While one needle rinses a small cell with 0.6 ml/s of water, this one must draw the excess off so that the cell never spills. About 10 kPa of suction is available.

Heights are from the cell's rim, radii from the cell ring's axis. Both needles hang in a head whose plate lies 2.5 to 6.5 mm above the rim. Ours has two 1.7 mm holes, at radii 43 and 50.2: the first over the cell, the second for the hose side. The rinsing needle, 1.6 mm thick, stands at 40.8 and 52.8 and arches over ours in a half circle of 6 mm radius.

A hose with a 1.3 mm bore and 2.3 outside comes up from below on the outer side. The head rises 35 mm with needle and hose. Contact is with dilute samples and cleaner. One per instrument, 200 a year.

The needle must go down into the cell, up over the head and down again to its hose, inside the other needle's arch. One piece of 316 capillary tube, bent to a hook, does this without a joint and resists samples and cleaner.

The tube is 1.6 mm outside with a 1.0 mm bore. It fits the 1.7 mm holes and stretches the 1.3 mm hose enough to grip. At 0.6 ml/s the water runs at 0.76 m/s and loses about 1.3 kPa over the 37 mm of tube, well within 10.

The bend is a half circle of 3.6 mm radius, which joins the two holes and leaves at least 0.6 mm to the rinsing needle. The inner leg ends 5 mm below the rim, so the water level is held there. The outer leg reaches 8 mm below the rim, which leaves 10.5 mm under the head for the hose.

The model, in build123d:

```python
"""Overflow needle. It sucks under the rim of the cell that is being filled.
Heights here are from the bench, with the cell's rim at z = 236; x is the radius from the cell ring's axis."""

from build123d import *

SPINDLE_TOP = 234
CELL_TOP = SPINDLE_TOP + 2
WASH_Z = 238.5
WASH_T = 4
NEEDLE_D = 1.6
NEEDLE_WALL = 0.3
NEEDLE_TAIL = 228
OVERFLOW_NEEDLE = (43, 50.2, CELL_TOP - 5)


def needle(inner, outer, tip):
    """The inner leg dips into a cell; the outer one takes its hose."""
    top = WASH_Z + WASH_T
    with BuildPart() as part:
        with BuildLine(Plane.XZ):
            Line((inner, tip), (inner, top))
            ThreePointArc((inner, top), ((inner + outer) / 2, top + (outer - inner) / 2), (outer, top))
            Line((outer, top), (outer, NEEDLE_TAIL))
        with BuildSketch(Plane((inner, 0, tip))):
            Circle(NEEDLE_D / 2)
            Circle(NEEDLE_D / 2 - NEEDLE_WALL, mode=Mode.SUBTRACT)
        sweep()
    return part.part


result = needle(*OVERFLOW_NEEDLE)
```
